- Job: the seat under two small panel sockets on the side cover of a robot's elbow.
- Datum: the middle of a flat milled pad on the cover; all the holes lie on one line.
- Pad: M4 threads at −29 and +29 mm; socket holes at −13 and +11 mm.
- Sockets: M10 × 1 thread, tightened by a 14 mm hexagon that bears on this part. About 10 mm of thread reaches behind the hexagon, into the cover.
- Load: hand force when plugs are fitted and pulled.
- Weld spatter, dust and splashes.
- One per robot; 300 a year.

This is a flat strip with four holes, so it is laser-cut from 2 mm aluminium sheet. That thickness spreads the pressure of the hexagons and leaves about 8 mm of each socket's thread for the cover.

The strip is 20 mm wide: a 14 mm hexagon measures 16.2 mm over its corners, so it bears fully. At 70 mm long it runs 6 mm past the centres of the M4 screws. The socket holes are 11 mm, clear of the M10 thread, so the sockets locate in the cover and the plate can't fight them. The screw holes are 4.5 mm.

The corners are rounded to 3 mm. Tumbling takes off the cut burr, and anodising protects the face from splashes.

CAD program (CadQuery, mm):

```python
"""Outlet plate."""

import cadquery as cq

CLEAR = {3: 3.4, 4: 4.5, 5: 5.5, 6: 6.6, 8: 9, 10: 11, 16: 18}
OUTLET_PLATE = (20, 70, 2)  # the plate under the two sockets: wide, long, thick

OUTLET_SCREWS = [(0, -29), (0, 29)]
OUTLETS = [(0, -13), (0, 11)]

result = (
    cq.Workplane("XY")
    .box(*OUTLET_PLATE, centered=(True, True, False))
    .edges("|Z")
    .fillet(3)
    .faces(">Z")
    .workplane(origin=(0, 0, 0))
    .pushPoints(OUTLET_SCREWS)
    .hole(CLEAR[4])
    .pushPoints(OUTLETS)
    .hole(CLEAR[10])
)
```
